So that a hire firm can pick out its machines, a blue mark sits in the plastic cap at either end of a linear axis's carriage, 6,000 marks a year in all. The cap's recess is 49.2 × 8.4 mm with round ends and 1.5 mm deep; its floor is 1.8 mm thick, with two 3.2 mm holes 32 mm apart, and behind it lies a hollow only 1.7 mm deep. The mark may stand up to 1.5 mm proud of the cap, must not work loose in a shaking machine at 0 to 60 °C, and never needs to come off.

Since it stays for good, heat-staking suits it better than clips, which could rattle. Two 3 mm studs pass through the cap's holes, and their ends are melted into heads 5.4 mm across and 1.4 mm high. These fit the 1.7 mm hollow and cannot pull back through 3.2 mm holes.

The plate is 48 × 8 mm, which leaves 0.6 mm at each end and 0.2 mm along each side of the recess. At 2.5 mm thick it stands 1 mm proud, within the 1.5 mm allowed, and its front edge is rounded by 0.6 mm so that nothing catches on it.

Acetal dyed blue right through keeps its colour when scratched, which paint would not. It is moulded with the studs long enough to form the heads.

The model, in FreeCAD:

```python
"""Cap insert. As fitted: its two studs are heat-staked behind the cap's wall."""

import math

import FreeCAD as App
import Part
from FreeCAD import Vector

CAP_T = 5
CAP_POCKET_DEEP = 1.7
INSERT_W = 48
INSERT_H = 8
INSERT_T = 2.5
INSERT_SUNK = 1.5
CAP_WALL = CAP_T - INSERT_SUNK - CAP_POCKET_DEEP
PEG_D = 3
STUD_PITCH = 32
STUD_HEAD_D = 5.4
STUD_HEAD_H = 1.4
MOULD_DRAFT = 1


def insert_with_studs(length):
    r = INSERT_H / 2
    r_top = r - INSERT_T * math.tan(math.radians(MOULD_DRAFT))
    x_end = INSERT_W / 2 - r

    # Straight middle, with half a cone at each end
    profile = Part.makePolygon([
        Vector(-x_end, -r, 0),
        Vector(-x_end, r, 0),
        Vector(-x_end, r_top, INSERT_T),
        Vector(-x_end, -r_top, INSERT_T),
        Vector(-x_end, -r, 0),
    ])
    middle = Part.Face(profile).extrude(Vector(2 * x_end, 0, 0))
    ends = []
    for x, turn in ((-x_end, 90), (x_end, -90)):
        end = Part.makeCone(r, r_top, INSERT_T, Vector(0, 0, 0), Vector(0, 0, 1), 180)
        end.Placement = App.Placement(Vector(x, 0, 0), App.Rotation(Vector(0, 0, 1), turn))
        ends.append(end)
    body = middle.multiFuse(ends).removeSplitter().Solids[0]

    top_edges = [e for e in body.Edges if e.CenterOfMass.z > INSERT_T - 0.01]
    body = body.makeFillet(0.6, top_edges)

    pegs = [Part.makeCylinder(PEG_D / 2, length, Vector(x, 0, -length))
            for x in (-STUD_PITCH / 2, STUD_PITCH / 2)]
    return body.multiFuse(pegs).removeSplitter()


plate = insert_with_studs(CAP_WALL)
heads = [Part.makeCylinder(STUD_HEAD_D / 2, STUD_HEAD_H, Vector(x, 0, -CAP_WALL - STUD_HEAD_H))
         for x in (-STUD_PITCH / 2, STUD_PITCH / 2)]

result = plate.multiFuse(heads).removeSplitter()
Part.show(result)
```
